Behind the lift-off hood of a tracked mower, this panel closes the back and both rear corners, and comes off with the hood.

- Datum: y behind the hull's front, z above the ground, x from the middle.
- The hood's 2 mm sheet ends at y = 944, z = 717 between x = ±246. From there it runs on each side to (x, y, z) = (344, 760, 676), then down to z = 597.
- The hull's rear wall has its outer face at y = 942. M6 threads: x = ±205 at z = 490, and x = ±135 at z = 522.
- Up to z = 540 the wall is 472 mm wide. Above, a 220 mm wide tongue rises to z = 680. Its switches and aerial lie within x = ±90, below z = 672, and stand out up to 42 mm.
- The hood is drawn back 80 mm, then lifted.
- Warm air must leave near the top.
- The tracks' treads run on a 150 mm radius about y = 740, z = 392.
- 300 a year.

The switches stay on the hull while the panel moves, so it needs an opening round them. A notch 212 mm wide runs from the lower edge up to z = 676. The wall's tongue overlaps it by 4 mm at each side and at the top, which closes the gap without a seal.

The panel is one blank of 2 mm DC01, laser-cut and folded twice. The back is flat against the rear wall. At x = ±246 each corner face turns forward to meet the hood's side, to which it is welded. The lower edges step up from z = 470 to 597 and keep at least 20 mm from the treads.

Twelve slots, 70 × 8 mm, lie beside the tongue between z = 586 and 684. The wall is cut away behind them, so about 66 cm² is open to warm air. Four 6.6 mm holes take the screws.

CAD program (build123d, mm):

```python
"""Rear panel."""

import math
from functools import cache
from build123d import *

SKIN = 2  # covers and guards
PLATE = 6
CLEAR = {5: 5.5, 6: 6.6, 8: 9, 10: 11, 12: 13.5, 16: 16.3}  # clearance holes
REAR_Y = 936  # inner face of the rear wall
SWITCH_HALF = 110
SWITCH_TOP = 680
NOSE_X = 256
NOSE_Z = 464
SHOULDER = 27  # slope of the shoulders
FLARE = 6.6  # the sides spread toward the rear
SILL_Y, SILL_Z, SILL_SLOPE = 55, 322, 21.3  # lower edge, along the track
LID_HALF, LID_Y, LID_FALL = 246, 542, 3.5
SEAM_TOP, SEAM_LOW_Y, SEAM_GAP = (575, 698), 608, 2
HIP_Y = 760  # where the sides turn in
SWITCH_Y = REAR_Y + PLATE
TAIL_Y, TAIL_LOW = SWITCH_Y + SKIN, 470
TAIL_SKIRT = (808, 552)
TAIL_BOLTS = [(side * x, z) for side in (-1, 1) for x, z in ((205, 490), (135, 522))]
Y = Vector(0, 1, 0)
CUT = Mode.SUBTRACT


def tan(degrees):
    return math.tan(math.radians(degrees))


def between(a, b, share):
    return tuple(p + (q - p) * share for p, q in zip(a, b))


def outline(plane, points):
    """A polygon; a third number rounds its corner."""
    with BuildSketch(plane) as sketch:
        Polygon(*[p[:2] for p in points], align=None)
        for u, v, r in (p for p in points if len(p) > 2):
            fillet(sketch.vertices().sort_by_distance((u, v, 0))[0], r)
    return sketch.sketch


def rectangle(us, vs, r=0):
    return [(u, v, r) if r else (u, v) for u, v in ((us[0], vs[0]), (us[1], vs[0]), (us[1], vs[1]), (us[0], vs[1]))]


def pad(plane, points, height, mode=Mode.ADD):
    """Extrudes a polygon along its plane's normal."""
    extrude(outline(plane, points), amount=height, dir=plane.z_dir, mode=mode)


def holes(plane, d, points, reach=12):
    """Round holes that go so far to each side of the plane."""
    with BuildSketch(plane) as sketch:
        with Locations(*points):
            Circle(d / 2)
    extrude(sketch.sketch, amount=reach, both=True, mode=CUT)


def slots(plane, width, length, points, turn=0, reach=12):
    with BuildSketch(plane) as sketch:
        with Locations(*points):
            SlotOverall(length, width, rotation=turn)
    extrude(sketch.sketch, amount=reach, both=True, mode=CUT)


def folded(t, faces, out, beside=(), radius=None):
    """Sheet metal from the corners of its faces, with bends of inside radius t if no other is given. The metal lies behind the first face, which looks toward out.
    Each further face is bent up from the first one that shares an edge with it; other shared edges, and those shared with the faces beside,
    become corner seams. A fourth number rounds a free corner."""
    key = lambda p: tuple(round(v, 2) + 0 for v in tuple(p)[:3])
    r = radius or t
    radii = {key(p): p[3] for face in faces for p in face if len(p) > 3}
    rings = [[Vector(*p[:3]) for p in face] for face in (*faces, *beside)]
    rims = lambda ring: [(key(a), key(b)) for a, b in zip(ring, ring[1:] + ring[:1])]
    normal = lambda ring: sum((a.cross(b) for a, b in zip(ring, ring[1:] + ring[:1])), Vector()).normalized()
    if normal(rings[0]).dot(Vector(out)) < 0:
        rings[0].reverse()
    setback, bends = {}, {}
    for k, ring in enumerate(rings[1:], 1):
        if any(edge in rims(earlier) for earlier in rings[:k] for edge in rims(ring)):
            ring.reverse()
        shared = [(j, (b, a)) for j in range(min(k, len(faces))) for a, b in rims(ring) if (b, a) in rims(rings[j])]
        for count, (j, (a, b)) in enumerate(shared):
            start, end = (next(p for p in ring if key(p) == corner) for corner in (a, b))
            along = (end - start).normalized()
            angle = math.atan2(normal(rings[j]).cross(normal(ring)).dot(along), normal(rings[j]).dot(normal(ring)))
            if count == 0 and k < len(faces):
                setback[a, b] = setback[b, a] = (r + t if angle > 0 else r) * math.tan(abs(angle) / 2)
                bends[a, b] = bends[b, a] = dict(start=start, along=along, angle=angle, parent=j, span=[0, (end - start).length])
            else:
                setback[a, b] = setback[b, a] = t * math.tan(max(angle, 0) / 2) + 0.05
    rings, corners = rings[:len(faces)], []
    for ring in rings:
        n, edges, found = normal(ring), rims(ring), []
        for i, p in enumerate(ring):
            pair = edges[i - 1], edges[i]
            ins = n.cross(p - ring[i - 1]).normalized(), n.cross(ring[(i + 1) % len(ring)] - p).normalized()
            s, c = [setback.get(edge, 0) for edge in pair], ins[0].dot(ins[1])
            shift = (ins[0] * (s[0] - s[1] * c) + ins[1] * (s[1] - s[0] * c)) / (1 - c * c) if all(s) else ins[0] * s[0] + ins[1] * s[1]
            for edge in (edge for edge in pair if edge in bends and all(s)):  # a corner relief shortens the bend
                bend = bends[edge]
                at = (p + shift - bend["start"]).dot(bend["along"])
                if key(p) == key(bend["start"]):
                    bend["span"][0] = max(bend["span"][0], at + 1.5, 1.5)
                else:
                    bend["span"][1] = min(bend["span"][1], at - 1.5, (p - bend["start"]).length - 1.5)
            found.append((p, p + shift, pair, ins, all(s)))
        corners.append(found)
    solids = []
    for j, (ring, found) in enumerate(zip(rings, corners)):
        n, points = normal(ring), []
        for p, moved, pair, ins, trimmed in found:
            ends = [bends[e]["start"] + bends[e]["along"] * bends[e]["span"][key(p) != key(bends[e]["start"])] + inward * setback[e] if e in bends else None
                    for e, inward in zip(pair, ins)]
            keep = sum(e is not None for e in ends) < 2 and all(e is None or (e - moved).length > 1 for e in ends)
            points += [q for q in (ends[0], moved if keep else None, ends[1]) if q is not None]
            if (bend := bends.get(pair[1])) and bend["parent"] == j:
                a, b = (bend["start"] + bend["along"] * s + ins[1] * setback[pair[1]] for s in bend["span"])
                hinge = Axis(a - n * (r + t) if bend["angle"] > 0 else a + n * r, bend["along"] * math.copysign(1, bend["angle"]))
                solids.append(Solid.revolve(Face(Wire.make_polygon([a, b, b - n * t, a - n * t])), math.degrees(abs(bend["angle"])), hinge))
        face = Face(Wire.make_polygon(points))
        for p in (p for p in ring if key(p) in radii):
            face = face.fillet_2d(radii[key(p)], [face.vertices().sort_by_distance(p)[0]])
        solids.append(Solid.extrude(face, -n * t))
    return solids[0].fuse(*solids[1:], tol=1e-4).clean()


def handed(faces, side):
    return [[(side * p[0], *p[1:]) for p in face] for face in faces]


def facing(y):
    """The front view's plane at y: its points are (x, z), its normal points forward."""
    return Plane.XZ.offset(-y)


def shoulder_z(y):
    return NOSE_Z + (y + SKIN) * tan(SHOULDER)


def lid_z(y):
    return shoulder_z(LID_Y) - (y - LID_Y) * tan(LID_FALL)


def flank(y, z=None):
    """A point on the left flank; on its lower edge if no height is given."""
    return NOSE_X + (y + SKIN) * tan(FLARE), y, SILL_Z + (y - SILL_Y) * tan(SILL_SLOPE) if z is None else z


@cache
def hood_faces():
    """The rear hood's lid, eaves and flanks; then the rear panel's back and corners."""
    front, back = (LID_HALF, LID_Y + SEAM_GAP, lid_z(LID_Y + SEAM_GAP)), (LID_HALF, TAIL_Y, lid_z(TAIL_Y))
    seam = flank(SEAM_TOP[0] + SEAM_GAP, SEAM_TOP[1])
    fall = (lid_z(seam[1]) - seam[2]) / (seam[0] - LID_HALF)
    hip, hip_low = flank(HIP_Y, lid_z(HIP_Y) - fall * (flank(HIP_Y)[0] - LID_HALF)), flank(HIP_Y)
    skirt = (*between(hip[:2], back[:2], (TAIL_SKIRT[0] - HIP_Y) / (TAIL_Y - HIP_Y)), TAIL_SKIRT[1])
    foot, mirrored = (LID_HALF, TAIL_Y, TAIL_LOW), lambda p: (-p[0], *p[1:])
    eave, side_face, corner = [front, back, hip, seam], [seam, hip, hip_low, flank(SEAM_LOW_Y + SEAM_GAP)], [back, foot, skirt, hip_low, hip]
    return ([[front, back, mirrored(back), mirrored(front)], eave, *handed([eave], -1), side_face, *handed([side_face], -1)],
            [[back, foot, mirrored(foot), mirrored(back)], corner, *handed([corner], -1)])


hood, tail = hood_faces()
with BuildPart() as panel:
    add(folded(SKIN, tail, Y, beside=hood))
    back = facing(TAIL_Y)
    holes(back, CLEAR[6], TAIL_BOLTS)
    pad(back, rectangle((-SWITCH_HALF + 4, SWITCH_HALF - 4), (TAIL_LOW - 20, SWITCH_TOP - 4), 10), SKIN, CUT)  # the hood comes off past the switches
    slots(back, 8, 70, [(x, z) for x in (-170, 170) for z in range(590, 690, 18)])  # warm air leaves here

result = panel.part
```
